In a 14 mm air cylinder, a two-part piston is clamped to a 7.94 mm rod by one M4 screw. This is the lower part, between the rod's flat end and the upper part. The upper part's 6.47 mm spigot reaches 3 mm below its shoulder, and around the spigot sit a 2 mm thick ring magnet and a split guide ring, 11 mm inside and 13.95 outside, which this part must retain. It also has to centre rod and spigot on each other. At the bottom of each stroke it lands on a soft washer, 8.2 x 11 mm, with 108 N, while air enters by a hole 0.9 mm above its underside. Make 48 a year.

The part is a thin disc with a recess on each face, turned from 6061.

Underneath, an 8 mm recess 1 mm deep takes the rod's end. On top, a 6.5 mm recess 0.8 mm deep takes the spigot. Both are on one axis, so the disc lines the piston up with the rod, which the 4.2 mm screw hole could not do. In a total height of 3 mm this leaves a 1.2 mm web, clamped flat between spigot and rod.

The top recess also sets the magnet's room: 3 - 0.8 = 2.2 mm for 2 mm of magnet, so the screw never squeezes it.

At 12.5 mm the disc overlaps the guide ring by 0.75 mm all round and covers the soft washer below. It also leaves a 0.75 mm gap to the bore, through which the incoming air gets under the piston when it is right down.

CAD program (CadQuery, mm):

```python
"""Piston half."""

import cadquery as cq

BREAK = 0.2
BUSH_BORE = 8
PISTON_HOLE = 4.2
HALF_D = 12.5
HALF_L = 3
HALF_RECESS = 1
HALF_PILOT = (6.5, 0.8)

result = (
    cq.Workplane("XY")
    .circle(HALF_D / 2)
    .extrude(HALF_L)
    .edges("%CIRCLE")
    .chamfer(BREAK)
    .faces(">Z")
    .workplane()
    .cboreHole(PISTON_HOLE, *HALF_PILOT)
    .faces("<Z")
    .workplane()
    .hole(BUSH_BORE, HALF_RECESS)
)
```
